I need the piece that lets a levelling foot screw into the base frame of a 255 kg bench machine. The frame is mild steel square tube, 70 × 70 × 3 mm with 6 mm outer corners, and its underside stands 20 mm above the bench. The foot has an M10 stud 30 mm long, and its base takes up the lowest 12 mm. A 13 mm hole in the tube's lower wall, on the foot's axis, gives the stud room. The axis is on the middle of the tube.

There are four feet. On an uneven bench the machine can rock on two, so count on 1,500 N straight down on one. The piece stays on the frame for good. The frame is coated once it is complete. We need 800 a year.

The tube's wall alone would give an M10 thread only 3 / 1.5 = 2 turns. A plate under it can be 8 mm thick, since 20 mm less the foot's 12 mm leaves exactly that. It gives a little over 5 turns, plenty for 1,500 N.

It is S235, like the tube, so it welds on without trouble and takes the same coating. The M10 thread must be plugged while the frame is coated, or the stud will jam in it. The laser cuts it from plate, 50 × 60 mm with 5 mm corners, and the M10 hole is tapped right through, so the stud can run on into the tube.

The 50 mm side lies across the tube. Between its rounded corners the tube is flat for 58 mm, which leaves 4 mm on each side for the weld. The 60 mm side runs along the tube, where there's room.

The model, in CadQuery:

```python
"""Foot pad. The origin is on the foot's axis, at the pad's underside, 12 mm above the bench; x runs across the tube, y along it, z up."""

import cadquery as cq

FOOT_PAD = (50, 60, 8)

plate = (
    cq.Workplane("XY")
    .box(*FOOT_PAD, centered=(True, True, False))
    .edges("|Z")
    .fillet(5)
)

# Tapped hole, drawn at the major diameter
plate = plate.cut(cq.Workplane("XY").circle(10 / 2).extrude(FOOT_PAD[2]))

result = plate
```
